Two such plates a robot, 60 a year, form the sides of a swinging tail. Coordinates are millimetres behind and above its hinge axis.

- A 22 mm cross bar ends at (90, −8), with M5 threads 6 mm before and behind its centre and 4 mm pin holes 7 mm above and below.
- A rear tube takes an M6 screw at (260, −8).
- The wheel's 22 mm axle turns for adjustment at (226.2, −2); its lock has M4 threads at (207.2, −9) and (207.2, 5).
- A mast pivots on M6 at (112, 108) and folds back 90°. Its M5 guide screw starts 15 mm below the pivot, and a 5 mm lock pin enters at (128, 108).
- M4 screws hold a fender bracket at (97, 64) and (125, 64), and a skid at (98, −34) and (150, −34).
- An M3 cable clip sits at (128, 47).

A landing puts 186 N on the axle. A belt turns within 74 mm of the hinge axis. The plate works outdoors.

Every neighbour meets this plate on a flat face or in a hole through it, so a flat laser-cut blank of 3 mm 5052-H32 does the whole job. Only the four-millimetre pin holes are drilled afterwards, in a jig, because they must fit.

The landing acts 136 mm behind the bar, which makes 25 N·m. Two pins 14 mm apart take 1.8 kN each, and press on their holes with 1,800/(4 × 3) = 150 MPa. The screws then only clamp.

The axle gets a round 22.2 mm hole rather than a slot, so it stays square while it is turned. An arc slot 5.4 mm wide guides the mast's screw, and its ends are the fold's stops. The ear round the mast pivot has a 24 mm radius for a broad friction face. The front edge stands 76 mm from the hinge, 2 mm clear of the belt. Seventeen 14 mm holes save about 21 g.

The model, in CadQuery:

```python
"""Side plate."""

import math
import cadquery as cq

SIDES = (1, -1)
CLEAR = {3: 3.4, 4: 4.5, 5: 5.5, 6: 6.6}  # ISO 273, medium
SPROCKET_R, SPROCKET_TEETH = 60, 10  # the pitch circle, on which the belts' cords lie
BELT_PITCH = 2 * math.pi * SPROCKET_R / SPROCKET_TEETH
TAIL_RIBS = 22
TAIL_LENGTH = (TAIL_RIBS - SPROCKET_TEETH) / 2 * BELT_PITCH
ECCENTRIC = 2
BAR_AT = (90, -8)
BAR_SCREW_STEP = 6
BAR_PIN_STEP = 7
BAR_PIN_D = 4
TUBE_AT = (260, -8)
PLATE_T = 3
TAIL_AXLE_D = 22
AXLE_AT = (TAIL_LENGTH, -ECCENTRIC)
CLAMP_SCREWS = [(-19, -7), (-19, 7)]
TAIL_SKID_Y = 124
TAIL_SKID_SCREWS = [(-26, -34), (26, -34)]
BRACKET_SCREWS = [(97, 64), (125, 64)]
MAST_PIVOT = (112, 108)
MAST_END_R = 24
MAST_RANGE = (-90, 0)
MAST_GUIDE_R = 15
LOCK_PIN_AT = (16, 0)
LOCK_HOLE_D = 5.2
EAR_HOLES = [(105, 73), (118, 74)]
PLATE_CLIP = (128, 47)


def arc_slot(centre, radius, first, last, width):
    """A guide slot whose ends are the stops of a screw 0.4 thinner than the slot."""
    short = math.degrees(0.2 / radius)
    first, last = first + short, last - short
    middle = (first + last) / 2
    inner, outer = radius - width / 2, radius + width / 2

    def at(r, angle):
        a = math.radians(angle)
        return (centre[0] + r * math.cos(a), centre[1] + r * math.sin(a))

    return (
        cq.Workplane("XY")
        .moveTo(*at(outer, first))
        .threePointArc(at(outer, middle), at(outer, last))
        .tangentArcPoint(at(inner, last), relative=False)
        .threePointArc(at(inner, middle), at(inner, first))
        .tangentArcPoint(at(outer, first), relative=False)
        .close()
        .extrude(PLATE_T)
    )


BAR_SCREWS = [(BAR_AT[0] + e * BAR_SCREW_STEP, BAR_AT[1]) for e in SIDES]
BAR_PINS = [(BAR_AT[0], BAR_AT[1] + e * BAR_PIN_STEP) for e in SIDES]  # their pins carry the landing's moment
PLATE_CLAMP_SCREWS = [(AXLE_AT[0] + y, AXLE_AT[1] + z) for y, z in CLAMP_SCREWS]
PLATE_SKID_SCREWS = [(TAIL_SKID_Y + y, z) for y, z in TAIL_SKID_SCREWS]
MAST_GUIDE_ANGLE = -90
LOCK_PIN = (MAST_PIVOT[0] + LOCK_PIN_AT[0], MAST_PIVOT[1] + LOCK_PIN_AT[1])

# (x, y) corners before and after the mast's end; the third number rounds the corner
y, z = MAST_PIVOT
front = [(76, -40, 20), (76, 4, 10), (82, 20, 20)]
rear = [(145, 42, 12), (282, 42, 41), (282, -42, 41)]

plate = (
    cq.Workplane("XY")
    .polyline([p[:2] for p in front] + [(y - MAST_END_R, z)])
    .threePointArc((y, z + MAST_END_R), (y + MAST_END_R, z))
    .polyline([p[:2] for p in rear], includeCurrent=True)
    .close()
    .extrude(PLATE_T)
)
for px, py, radius in front + rear:
    plate = plate.edges(cq.selectors.NearestToPointSelector((px, py, PLATE_T / 2))).fillet(radius)

rows = {28: range(98, 205, 26), 10: range(111, 205, 26), -8: range(124, 180, 26), -26: range(111, 205, 26), 46: [111]}
holes = [
    ([(at, height) for height, ys in rows.items() for at in ys], 14),
    ([AXLE_AT], TAIL_AXLE_D + 0.2),
    ([TUBE_AT, MAST_PIVOT, *EAR_HOLES], CLEAR[6]),
    (BAR_SCREWS, CLEAR[5]),
    (BRACKET_SCREWS + PLATE_CLAMP_SCREWS + PLATE_SKID_SCREWS, CLEAR[4]),
    ([PLATE_CLIP], CLEAR[3]),
    ([LOCK_PIN], LOCK_HOLE_D),
    (BAR_PINS, BAR_PIN_D),
]
for points, d in holes:
    plate = plate.cut(cq.Workplane("XY").pushPoints(points).circle(d / 2).extrude(PLATE_T))

result = plate.cut(
    arc_slot(MAST_PIVOT, MAST_GUIDE_R, MAST_GUIDE_ANGLE + MAST_RANGE[0], MAST_GUIDE_ANGLE + MAST_RANGE[1], 5.4)
)
```
